Twelve pressure regulators and gauges sit in a long sheet-metal box on top of a machine. The box is open above and behind. This part closes it and is taken off to reach the tubes. Sizes in mm, from the box's front face and the underside of its floor.

- Box: 937 wide. Front and side walls end at a height of 165.5. The front corners are rounded at 13.5.
- Rear lip of the floor: outer face 389 behind the front, 28 high, with M4 threads at a height of 16, in the middle and 400 to each side.
- Walls of the machine stand 1.5 away from both ends of the box; the part must not reach them.
- One person removes it from behind, with one screwdriver.
- Dust and splashes fall from above. No load beyond its own weight.
- 200 a year.

Top and rear are both open, so one bent sheet closes both. A separate rear panel would add a joint on the side that faces the fitter, and more screws.

The top rests on the front and side walls, and the rear leg hangs outside the floor's lip. Water and dust run off over it instead of into a seam. The leg stops 5 mm above the underside of the floor, low enough to cover the lip's threads.

I use DC01 at 1.5 mm, laser cut, with one bend and a powder coat. The top is 937 × 390.5 mm, flush with the box, and its front corners follow the 13.5 mm radius.

Three 4.5 mm holes along the rear leg take the M4 screws. Nothing fastens the front edge; its weight keeps it down. So the lid lifts straight off once those three are out.

CAD program (build123d, mm):

```python
"""Header lid. Its y = 0 lies 180 behind the box's front face, and its z = 0 on the underside of the box's floor; HEADER_Z and LID_SCREW_Z are heights above the ground."""

from build123d import *

UP = (0, 0, 1)
REAR = (0, 1, 0)
SKIN, PANEL = 1.5, 2  # bent at one thickness; covers and light units screw into about three turns of M3 or M4 in them
CLEAR = {3: 3.4, 4: 4.5, 5: 5.5, 6: 6.6, 8: 9, 10: 11}
WALL_IN = 470
HEADER_FRONT, HEADER_BACK, HEADER_Z, HEADER_R = -180, 205, (1421, 1588), 12
HEADER_GAP = 1.5  # at each side, between the box and the machine's wall
HEADER_HALF = WALL_IN - HEADER_GAP
LID_SCREW_X = (-400, 0, 400)
LID_SCREW_Z = 1437


def pm(half, middle=0):
    return middle - half, middle + half


def grid(xs, ys, zs):
    return [(x, y, z) for x in xs for y in ys for z in zs]


def at(point, way=UP, along=None):
    return Plane(point, x_dir=along, z_dir=way).location


def spots(points, way=UP, on=Location()):
    return [on * at(p, way) for p in points]


def holes(points, face, d, depth, lead_in=0):
    """Holes into the face that looks the given way."""
    with Locations(*spots(points, face)):
        Cylinder(d / 2, depth, align=(Align.CENTER, Align.CENTER, Align.MAX), mode=Mode.SUBTRACT)
        if lead_in:
            Cone(d / 2, d / 2 + lead_in, lead_in, align=(Align.CENTER, Align.CENTER, Align.MAX), mode=Mode.SUBTRACT)


def prism(face, start, end, plane=Plane.XY, mode=Mode.ADD):
    extrude(plane.offset(start) * face, end - start, dir=plane.z_dir, mode=mode)


def outline(points):
    """A face from its corners (x, y) or (x, y, radius)."""
    face = Face(Wire.make_polygon([p[:2] for p in points]))
    for x, y, r in (p for p in points if len(p) > 2):
        face = face.fillet_2d(r, [face.vertices().sort_by_distance((x, y, 0))[0]])
    return face


def mirrored(points):
    """The corners of a right half, and then those of the left one."""
    return points + [(-p[0], *p[1:]) for p in reversed(points)]


def folded(points, t, radii=None):
    """The section of a bent sheet, whose thickness lies left of the line; radii are the inner ones."""
    line = [Vector(*p) for p in points]
    lefts = [Vector(a.Y - b.Y, b.X - a.X).normalized() * t for a, b in zip(line, line[1:])]
    near, far = [points[0]], [tuple(line[0] + lefts[0])[:2]]
    for corner, a, b, r in zip(line[1:], lefts, lefts[1:], radii or [t] * len(line)):
        other, to_left = corner + (a + b) / (1 + a.dot(b) / t ** 2), a.cross(b).Z > 0
        near.append((corner.X, corner.Y, r + t * to_left))
        far.append((other.X, other.Y, r + t * (not to_left)))
    return outline(near + [points[-1], tuple(line[-1] + lefts[-1])[:2]] + far[::-1])


HEADER_H = HEADER_Z[1] - HEADER_Z[0]


def header_plan():
    return outline(mirrored([(HEADER_HALF, HEADER_FRONT, HEADER_R + SKIN), (HEADER_HALF, HEADER_BACK + 10)]))


LID_BACK = HEADER_BACK + 2 * PANEL + SKIN

with BuildPart() as lid:
    prism(folded([(LID_BACK, 5), (LID_BACK, HEADER_H), (HEADER_FRONT, HEADER_H)], SKIN), *pm(HEADER_HALF), Plane.YZ)
    prism(header_plan(), 0, HEADER_H, mode=Mode.INTERSECT)
    holes(grid(LID_SCREW_X, [LID_BACK], [LID_SCREW_Z - HEADER_Z[0]]), REAR, CLEAR[4], SKIN)

result = lid.part
```
